Two band heaters warm a stainless vacuum chamber near its front, and a part between heaters and chamber should carry some of that heat to the back. The chamber is a tube 231 mm outside with a 3 mm wall, 282 mm long behind its flange; measured from the flange's rear face, the heaters, 50 mm wide and clamping at 237 mm diameter, are centred at 36 and 124 mm, and a 26 mm suction socket stands on top at 80 mm. Two 3 mm temperature sensors must lie on the tube along the top, held down by the heaters' ends 15 mm either side of centre. It works dry at up to about 230 °C, and 200 are built a year.

Stainless steel conducts heat poorly, so the tube alone would stay cool at the back. Pure aluminium, 1050, conducts about 14 times better. Taking 10 W back by 100 mm costs 10 x 0.1/(220 x 0.0021) = 2 K in this jacket, against about 29 K in the steel wall.

It is 3 mm thick, which fills the space between tube and heaters and equals the sensors' diameter. The heaters therefore press on jacket and sensors alike.

The sheet is laser cut and rolled, with its seam left open by 20° at the top, a gap of 40 mm. The suction socket passes through it with 7 mm to spare on each side, and the sensors lie along its edges. The open seam also lets the heaters' screws draw the jacket tight onto the tube.

At 262 mm long it starts level with the front heater's edge and runs nearly to the chamber's rear end.

The model, in build123d:

```python
"""Heat jacket, with the chamber's axis along Z and its top toward +Y.

z = 0 is the jacket's rear end, 273 mm behind the flange's rear face; z runs toward the flange.
"""

from build123d import *

BORE = 225
WALL = 3
SHELL_D = BORE + 2 * WALL
JACKET_T = 3
JACKET_L = 262
JACKET_GAP = 20
radius = SHELL_D / 2
t = JACKET_T
length = JACKET_L
start = 90 + JACKET_GAP / 2
arc = 360 - JACKET_GAP

with BuildPart() as rolled:
    with BuildSketch(Plane.XZ.rotated((0, 0, start))):
        with Locations((radius, 0)):
            Rectangle(t, length, align=Align.MIN)
    revolve(axis=Axis.Z, revolution_arc=arc)

result = rolled.part
```
